On a welding carriage, the unit that swings the gun is bolted to the end of a swivelling arm through this adapter. Datum: the swing axis, in the front face of the unit's base plate; x across, y up.

- Base plate: flat, with four M5 threads, 7 mm deep, at x 48 and 83, y −28 and 8.
- Arm: its end is 26 mm wide and 10 mm high, centred on x 72, y −17, and stands 5.5 mm in front of the plate. It has two M5 threads, 12 mm deep, at x 65 and 79. Its upper edges have a 1 mm chamfer, at the end too.
- A sheet-metal cover occupies everything left of x 36.
- Load: 42 N of weight. With the gun's cable swung right out it twists the joint with 10 N m, about an axis parallel to the swing axis; a jammed gun does about the same.
- The unit must come off the arm with hand tools.
- 300 a year; spatter and vibration.

A twist of 10 N m should not rest on two screws 14 mm apart. So the front face has a groove 1.5 mm deep and 10.02 mm high that takes the arm's end as a key. Over the arm's 26 mm width, 10 N m becomes roughly 580 N on the groove's walls. The arm's chamfer leaves the upper wall only 0.5 mm of depth and 24 mm of length to bear on. Half that length takes the load: 580 / (12 × 0.5) is about 97 MPa on average and twice that at the arm's edge, still under the 275 MPa or so at which 6061-T6 yields. The groove starts at x 54, so its 4.2 mm corner radii stay clear of the arm, and it runs out at the right edge.

The arm's screws enter from behind. Their heads are countersunk, because the base plate lies flat against that side. The plate is 7 mm thick, 5.5 under the groove. Four 5.5 mm holes near its corners take the M5 screws into the base plate from the front, clear of the arm; undoing these frees the whole unit.

The outline is 47 × 50 mm and begins 6 mm clear of the cover. A low rib, 3 mm high, stands at the left edge. The piece is milled from 6061-T6 flat bar on both sides.

The model, in build123d:

```python
"""Weaver flange."""

import math
from build123d import *

Z = Vector(0, 0, 1)
SIDES = (-1, 1)
CLEARANCE = {3: 3.4, 4: 4.5, 5: 5.5, 6: 6.6, 8: 9.0}
SUNK_HEAD = 2.24
DRILL_POINT = 140
SLIP = 0.02
GROOVE = 1.5
SWIVEL_ARM_T = 10
SWIVEL_SCREW_X = 7
WEAVE_AT = (-72, 47, 22)  # the datum, from the arm's pivot: across, back, up from the arm's underside
FLANGE_X, FLANGE_Y, FLANGE_T = (42, 89), (-35, 15), 7
FLANGE_RIB = ((FLANGE_X[0], 52), (-19, -1), 3)  # across, up, height
FLANGE_SCREWS = [(x, y) for x in (48, 83) for y in (-28, 8)]


def on(point, axis, x=None):
    """A place at point whose z runs along axis."""
    return Plane(point, x_dir=x, z_dir=axis).location


def level(spots, z):
    return [(x, y, z) for x, y in spots]


def span(xs, ys, radius=0, plane=Plane.XY):
    """A rectangle between two x and two y."""
    with BuildSketch(plane) as sketch:
        with Locations((sum(xs) / 2, sum(ys) / 2)):
            if radius:
                RectangleRounded(abs(xs[1] - xs[0]), abs(ys[1] - ys[0]), radius)
            else:
                Rectangle(abs(xs[1] - xs[0]), abs(ys[1] - ys[0]))
    return sketch.sketch


def hole(spots, out, *wall):
    """Cuts holes whose wall runs through (diameter, depth) points."""
    points = [(0, 0, 0)] + [(d / 2, 0, -depth) for d, depth in wall] + ([(0, 0, -wall[-1][1])] if wall[-1][0] else [])
    tool = Solid.revolve(Face(Wire.make_polygon(points)), 360, Axis.Z)
    add([on(spot, out) * tool for spot in spots], mode=Mode.SUBTRACT)


def point_of(d):
    return d / 2 / math.tan(math.radians(DRILL_POINT / 2))


def drilled(spots, out, d, depth, blind=False):
    hole(spots, out, (d, 0), (d, depth), *([(0, depth + point_of(d))] if blind else []))


def countersunk(spots, out, d, depth):
    hole(spots, out, (SUNK_HEAD * d, 0), (CLEARANCE[d], (SUNK_HEAD * d - CLEARANCE[d]) / 2), (CLEARANCE[d], depth))


SWIVEL_SCREWS = [(s * SWIVEL_SCREW_X - WEAVE_AT[0], SWIVEL_ARM_T / 2 - WEAVE_AT[2]) for s in SIDES]


def flange_groove():
    y, half = SWIVEL_SCREWS[0][1], (SWIVEL_ARM_T + SLIP) / 2
    return span((FLANGE_RIB[0][1] + 2, FLANGE_X[1] + 6), (y - half, y + half), 4.2, Plane.XY.offset(FLANGE_T))


with BuildPart() as p:
    extrude(span(FLANGE_X, FLANGE_Y, 2), FLANGE_T)
    extrude(span(*FLANGE_RIB[:2], 1), FLANGE_T + FLANGE_RIB[2])
    extrude(flange_groove(), -GROOVE, mode=Mode.SUBTRACT)
    drilled(level(FLANGE_SCREWS, FLANGE_T), Z, CLEARANCE[5], FLANGE_T)
    countersunk(level(SWIVEL_SCREWS, 0), -Z, 5, FLANGE_T)

result = p.part
```
